Two steel cranks turn with the crossbar of a 690 V circuit breaker between live contact fingers, and each needs insulating from the fingers beside it with at least 8 mm clearance; 4,000 are needed a year. In axes that turn with the crossbar, x along the crank and y forward, the crank's outline runs through (−16, 16), (16, 16), (16, 1), (63, −16), (79, −16), (79, −32) and (−16, −16) mm, and the crossbar beside it is a 25 mm square centred on the origin. From the crank's face it is 1.9 mm to the finger carrier, which holds live 6 mm pins at (8, −25) and (37.3, −37.7), and 6.1 mm to the fingers, whose front edge lies at y = −17 when closed; at the end of opening a fixed 15 mm sleeve comes to (73, −6.2).

Only 1.9 mm is free between crank and carrier, so the insulation has to be a thin sheet. I rout it from 1.5 mm GPO-3, a glass-polyester laminate that resists tracking. A flat shape at 4,000 a year needs no mould.

**Bore.** A 25.25 mm square slides over the crossbar, and the shield turns with it. Left loose, it could rock 0.7° on the square. That is 0.9 mm at the sleeve, where only 0.5 mm is free, and rocked back it would leave about 7.6 mm round the front edge. So it is glued flat to the crank with epoxy, and its front edge is held 2 mm beyond the crank's until the glue has set. The epoxy also seals the way along the crossbar.

**Rear edge.** It reaches y = −41, which just covers the end of the rear pin at −40.7.

**Front edge.** It stands 2 mm beyond the crank. With the contacts closed, the shortest way round it is 2 mm up the sheet, 1.5 mm across its edge and 5.4 mm through air to the finger: about 9 mm against the 8 mm asked. It cannot go much further. The sleeve's axis comes within 8 mm of this edge and its radius is 7.5 mm, so a third millimetre would hit it.

**Far end.** It runs 8.5 mm past the crank, where there is room.

The part in CadQuery (millimetres):

```python
"""Crank shield. Insulates a crank from the fingers of the centre pole and their pins."""

import math

import cadquery as cq


def turned(point, angle):
    x, y = point
    a = math.radians(angle)
    return cq.Vector(x * math.cos(a) - y * math.sin(a), x * math.sin(a) + y * math.cos(a))


SHEET_T = 1.5
FINGER_H = 16
MAIN_DROP = 3.2
AXIS = cq.Vector(214, 69)
OPEN = 17
SQUARE = 25
FINGER_PIN = cq.Vector(8, -25)
STOP_REACH = 30
DOWEL = 6
STOP_PIN = FINGER_PIN + turned((STOP_REACH, -(FINGER_H + DOWEL) / 2), -MAIN_DROP)
OVERRUN = 2

PIVOT = cq.Vector(255, 88)
SHIELD_T = SHEET_T
KNEE_BORE = 11
EYE_WALL = 3.5
HUB = 10.5
KNEE_ON = PIVOT + cq.Vector(11, 3)
CRADLE_AT = KNEE_ON + turned((KNEE_BORE / 2 + EYE_WALL + HUB, 0), -12)
KICKER_R = 10
CRADLE_ARM = CRADLE_AT - AXIS
TOE = turned((CRADLE_ARM.x, CRADLE_ARM.y), -OPEN - OVERRUN) - cq.Vector(0, KICKER_R)


def plate(corners, t):
    """A plate through corners (x, y, radius)."""
    body = cq.Workplane("XY").polyline([(x, y) for x, y, r in corners]).close().extrude(t)
    for x, y, r in corners:
        body = body.edges("|Z").edges(cq.selectors.NearestToPointSelector((x, y, t / 2))).fillet(r)
    return body


corners = [(-19, -38, 4), (STOP_PIN.x, -41, 20), (TOE.x + 14, -37, 4), (TOE.x + 14, TOE.y + 2, 2), (TOE.x - 10, TOE.y + 2, 10), (18, 3, 4), (18, 18, 4), (-19, 18, 4)]
square = cq.Workplane("XY").rect(SQUARE + 0.25, SQUARE + 0.25).extrude(SHIELD_T).edges("|Z").fillet(2)

result = plate(corners, SHIELD_T).cut(square)
```
